- Carries an infrared ranger upright on a servo's arm and swings with it, 90° each way at up to 500°/s.
- Datum: the servo's axis at the arm's top face, z up, ranger looking toward -y.
- Arm: takes 2 mm tapping screws, with heads 4.6 across and 1.2 high, at x = ±10.5. Its central screw has a 4 mm head that stands 0.7 above the datum and must stay reachable.
- Ranger: two M3 holes 37 apart, ears 44.5 wide overall. The body is 29.5 wide, 13 high about the holes' line and 13.5 deep. It is fixed by its flat back.
- AA cells pass 1.6 below the datum, so nothing may hang down.
- Stay within 30 of the axis.
- Ranger and fixings weigh under 10 g.
- 3,000 a year.

A light part with two flat faces at right angles is quickest as bent sheet. Aluminium 5052 takes a 1.5 mm inside radius at 1.5 mm thickness, and black anodising finishes it.

The base lies on the arm, with 2.4 mm holes at ±10.5 mm. A 7 mm hole in the middle clears the servo's central screw and lets a screwdriver in once the ranger is off. Its edge lies only 0.8 mm from the start of the bend, where a hole cut in the flat would be pulled out of shape, so holes near the bend are drilled afterwards.

The upright stands 5.8 mm behind the axis, so the ranger's body lies over the arm. Its 3.4 mm holes sit 9.5 mm up, which puts the body's underside at 3.0 mm, just over the arm screws' heads. The width of 44.6 mm matches the ranger's ears. The free corners are cut by 3.2 mm, and the bracket swings within 24 mm of the axis. Two 3.2 mm holes in the base are spare.

The model, in CadQuery:

```python
"""Sensor bracket. z = 0 lies on the horn, the pan axis is z."""

import cadquery as cq

SIDES = (-1, 1)
M2_HOLE, M3_HOLE = 2.4, 3.2
HORN_SCREW_X = 10.5
ANGLE_W, ANGLE_T, ANGLE_R, ANGLE_H, ANGLE_FRONT, ANGLE_BACK, ANGLE_CORNER = 44.6, 1.5, 1.5, 17, -8.6, 5.8, 3.2
ANGLE_CENTRE_HOLE, ANGLE_SPARE_X, RANGER_HOLE = 7, 18, 3.4
RANGER_Z = 9.5
RANGER_HOLES = 37


def mirrored(points):
    return [(s * x, y) for x, y in points for s in SIDES]


back = ANGLE_BACK + ANGLE_T
bracket = (
    cq.Workplane("YZ")
    .polyline([(ANGLE_FRONT, 0), (back, 0), (back, ANGLE_H), (ANGLE_BACK, ANGLE_H), (ANGLE_BACK, ANGLE_T), (ANGLE_FRONT, ANGLE_T)])
    .close()
    .extrude(ANGLE_W / 2, both=True)
    .edges("|X and >Y and <Z")
    .fillet(ANGLE_R + ANGLE_T)
    .edges(cq.selectors.NearestToPointSelector((0, ANGLE_BACK, ANGLE_T)))
    .fillet(ANGLE_R)
    .edges("(|Z and <Y) or (|Y and >Z)")
    .chamfer(ANGLE_CORNER)
)

horn_holes = (
    cq.Workplane("XY")
    .circle(ANGLE_CENTRE_HOLE / 2)
    .pushPoints(mirrored([(HORN_SCREW_X, 0)]))
    .circle(M2_HOLE / 2)
    .pushPoints(mirrored([(ANGLE_SPARE_X, 0)]))
    .circle(M3_HOLE / 2)
    .extrude(ANGLE_T)
)
ranger_holes = (
    cq.Workplane("XZ", origin=(0, ANGLE_BACK, 0))
    .pushPoints(mirrored([(RANGER_HOLES / 2, RANGER_Z)]))
    .circle(RANGER_HOLE / 2)
    .extrude(-ANGLE_T)
)

result = bracket.cut(horn_holes).cut(ranger_holes)
```
